A hood guards the cable connectors behind a robot's base. Its steel lid and one bent side wall exist; part of the rear is still open.

- Datum: the hood's middle plane, seen from behind the robot and looking forward.
- The side wall is 3.04 mm steel sheet, 172 mm high. It comes round from the left and ends 60 mm left of the middle, flush under the lid.
- The power connector behind the opening reaches from 51 mm left to 91 mm right of the middle. It must be covered with some overlap.
- The lid ends 290 mm right of the middle. At least 130 mm before that end stays open for the cables.
- Load: a kick or a dropped tool.
- 1,500 a year, for indoor use.

This piece carries on the line of the side wall, so it takes the wall's height of 172 mm and its 3.04 mm sheet. Equal thickness lets the two butt together flush on both faces.

Only the width is open. From the wall's end, 202 mm reaches 142 mm right of the middle. That overlaps the power connector by 51 mm and leaves 148 mm of opening for the cables.

It is a plain rectangle of mild steel, laser-cut. There are no holes or flanges: the top edge is welded to the lid and one side to the wall, and those two seams hold it against a kick.

The part in build123d (millimetres):

```python
"""Hood panel. x points up, y to the right and z forward; the origin is the middle of its rear face, 41 mm right of the hood's middle."""

from build123d import *

SHEET = 3.04
HOOD_HIGH = 172
HOOD_PANEL = 202  # butt-welded to the wall

with BuildPart() as part:
    with BuildSketch():
        Rectangle(HOOD_HIGH, HOOD_PANEL)
    extrude(amount=SHEET)

result = part.part
```
